This is the moving platform of a welding robot on a floor track. Positions are in mm from the arm's upright axis, y along the track. Below, it sits on four rail blocks at x ±315, y −900 and +290, each with four M8 on a 40 square. On top stand the arm (165 kg, four M16 on a 320 square, two 12 mm dowels at (160, ±115), cables up its axis), a cleaner post at y −885 (four M10 on a 180 square, its lines coming up through a 26 mm hole at x −22) and a drive whose 88 mm pinion reaches down at (186, 290) (four M10, and a 12 mm dowel at (186, 212) on which it swings to set the mesh). A wire feeder, 214 x 408, hangs at (−150, −540) on four M8, 170 x 438 apart, and is served from above. Below are also the end of an energy chain (two M6 from above, at x 17 and 107, y −514), two cable clamps (two M6 each, at x −10 and 134, y −470 and 380), a limit switch at each end (two M4 each, at x 279.5) and the pinion's guard (three M5). A buffer at each end, 68 below at x −222, can push with 28 kN; its holder hangs on four M12 from above, 44 x 70 apart, about y −919 and 309. The arm's peak moment is 1.85 kN m. Sixty a year, among spatter.

Everything bolts to one flat part, so it is a single S355 plate, 700 x 1,410 x 25.4 mm. It is plasma-cut from thicker plate, stress-relieved, and only then ground to 25.4 mm on both faces, since the cuts would warp a plate that was ground before. That gives blocks and arm a flat face without milling the whole surface.

In normal work the peak moment and the arm's weight together bend it at the arm's axis with about 1.8 kN m. With the 64 mm cable hole taken off, the section modulus is 68,000 mm³, so the stress is about 27 MPa. A hit on a buffer is harder. Its 28 kN on an 81 mm lever bring 2.3 kN m, and as they stop the 450 kg that ride on the track at 62 m/s², the arm's 165 kg, about 0.5 m up, add 5.1 kN m. Even if all 7.4 kN m bent the plate beside the feeder's well, where 484 mm of width leave 52,000 mm³, the stress would be about 142 MPa. S355 of this thickness yields at 345 MPa, so the margin is still wide. The thickness also gives the M16 and M10 screws full threads straight in the plate.

The feeder's well is 216 x 410 mm with 20 mm corners. It is milled to size, because a plasma cut through such thick plate can lean by the 1 mm that the feeder has on each side, and the pinion drops through a 96 mm hole with 4 mm of room all round. Screws into blocks and buffer holders are counterbored, to keep the top clear. Dowel holes are reamed 0.02 under size for a press fit. The holes are drilled in a jig.

CAD program (CadQuery, mm):

```python
"""Carriage plate."""

import math
import cadquery as cq

PITCH = {3: 0.5, 4: 0.7, 5: 0.8, 6: 1, 8: 1.25, 10: 1.5, 12: 1.75, 16: 2}  # ISO metric coarse
TAP_DRILL = {3: 2.5, 4: 3.3, 5: 4.2, 6: 5, 8: 6.8, 10: 8.5, 12: 10.2, 16: 14}
CLEARANCE = {3: 3.4, 4: 4.5, 5: 5.5, 6: 6.6, 8: 9, 10: 11, 12: 13.5, 16: 17.5}  # ISO 273, medium


def ring(circle, count, start=0.0, at=(0, 0)):
    turns = [math.radians(start + k * 360 / count) for k in range(count)]
    return [(at[0] + circle / 2 * math.cos(t), at[1] + circle / 2 * math.sin(t)) for t in turns]


def grid(a, b, at=(0, 0)):
    return [(at[0] + i * a / 2, at[1] + j * b / 2) for i, j in ((-1, -1), (1, -1), (1, 1), (-1, 1))]


def row(pitch, count):
    return [(k - (count - 1) / 2) * pitch for k in range(count)]


RAIL_X = 315
BEAM_W = 101.6
BEAM_IN = RAIL_X - BEAM_W / 2
BLOCK_THREADS = grid(40, 40)
RACK_MODULE = 4
RACK_BAR = 38.1
LEDGE_SHOULDER = 4
RACK_X = BEAM_IN - LEDGE_SHOULDER - RACK_BAR + RACK_MODULE  # pitch line
TROUGH_X = 62
DOWEL_D = 12
CAM_X = 279.5
CARRIAGE_W, CARRIAGE_T, CARRIAGE_NEAR, CARRIAGE_FAR = 700, 25.4, -1010, 400
BLOCKS = [(s * RAIL_X, y) for s in (-1, 1) for y in (-900, 290)]
PINION_TEETH = 20
DRIVE_AT = (RACK_X - RACK_MODULE * PINION_TEETH / 2, 290)  # the drive lies behind the arm's base
DRIVE_HOLE = 96
DRIVE_PIVOT = [(0, -78)]
DRIVE_SCREWS = [(-48, -78), (48, -78), (84, -30), (84, 50)]
GEARBOX_CIRCLE = 136
GEARBOX_THREADS = ring(GEARBOX_CIRCLE, 4, 45)
GUARD_HOLES = ring(128, 4)[1:]
BUFFER_X = -222
BUFFER_INSET = 40
STRIKER_L = 101.6
STRIKERS = [(BUFFER_X, CARRIAGE_NEAR + BUFFER_INSET + STRIKER_L / 2), (BUFFER_X, CARRIAGE_FAR - BUFFER_INSET - STRIKER_L / 2)]
STRIKER_THREADS = grid(44, 70)
SWITCHES = [(CAM_X, CARRIAGE_NEAR + 30), (CAM_X, CARRIAGE_FAR - 30)]
SWITCH_HOLES = [(0, y) for y in row(36, 2)]
FEEDER_AT = (-150, -540)
FEEDER_WELL = (216, 410)
FEEDER_HOLES = grid(170, 438)
FEED_HOLE = 64
CHAIN_END = 22
CHAIN_AT = (TROUGH_X, -492)
CHAIN_HOLES = [(x, -CHAIN_END) for x in row(90, 2)]
CLAMPS_AT = [(TROUGH_X, CHAIN_AT[1] + CHAIN_END), (TROUGH_X, CARRIAGE_FAR - 20)]
CLAMP_HOLES = [(x, 0) for x in row(144, 2)]
BASE_BOLTS, BASE_DOWELS = grid(320, 320), [(160, -115), (160, 115)]
POST_AT = (0, -885)
POST_FOOT_HOLES = grid(180, 180)
POST_VENT, FOOT_VENT = 26, (-22, 0)  # the cleaner's lines come up beside the chain


def around(centres, spots):
    return [(x + a, y + b) for x, y in centres for a, b in spots]


def rounded_plate(at, width, length, radius):
    return (
        cq.Workplane("XY", origin=(*at, 0))
        .rect(width, length)
        .extrude(-CARRIAGE_T)
        .edges("|Z")
        .fillet(radius)
    )


def blind_threads(spots, d, depth):
    """A blind thread is drilled three pitches deeper."""
    underside = cq.Workplane("XY", origin=(0, 0, -CARRIAGE_T)).pushPoints(spots)
    threads = underside.circle(d / 2).extrude(depth)
    drilled = (
        cq.Workplane("XY", origin=(0, 0, -CARRIAGE_T))
        .pushPoints(spots)
        .circle(TAP_DRILL[d] / 2)
        .extrude(depth + 3 * PITCH[d])
    )
    return threads.union(drilled)


plate = rounded_plate((0, (CARRIAGE_NEAR + CARRIAGE_FAR) / 2), CARRIAGE_W, CARRIAGE_FAR - CARRIAGE_NEAR, 12).cut(
    rounded_plate(FEEDER_AT, *FEEDER_WELL, 20)
)

result = (
    plate.copyWorkplane(cq.Workplane("XY"))
    .pushPoints([(0, 0)]).hole(FEED_HOLE)
    .pushPoints([DRIVE_AT]).hole(DRIVE_HOLE)
    .pushPoints(around(BLOCKS, BLOCK_THREADS)).cboreHole(CLEARANCE[8], 14, 9)
    .pushPoints(around(STRIKERS, STRIKER_THREADS)).cboreHole(CLEARANCE[12], 20, 13)
    .pushPoints(around([DRIVE_AT], GEARBOX_THREADS)).hole(18)  # room for the heads of its screws
    .pushPoints(around([DRIVE_AT], DRIVE_SCREWS)).hole(10)
    .pushPoints(BASE_BOLTS).hole(16)
    .pushPoints(BASE_DOWELS + around([DRIVE_AT], DRIVE_PIVOT)).hole(DOWEL_D - 0.02)
    .pushPoints(around([POST_AT], POST_FOOT_HOLES)).hole(10)
    .cut(blind_threads(around([FEEDER_AT], FEEDER_HOLES), 8, 16))
    .cut(blind_threads(around(SWITCHES, SWITCH_HOLES), 4, 11))
    .cut(blind_threads(around(CLAMPS_AT, CLAMP_HOLES), 6, 14))
    .pushPoints(around([CHAIN_AT], CHAIN_HOLES)).cboreHole(CLEARANCE[6], 12, 7)
    .cut(blind_threads(around([DRIVE_AT], GUARD_HOLES), 5, 9))
    .pushPoints(around([POST_AT], [FOOT_VENT])).hole(POST_VENT)
)
```
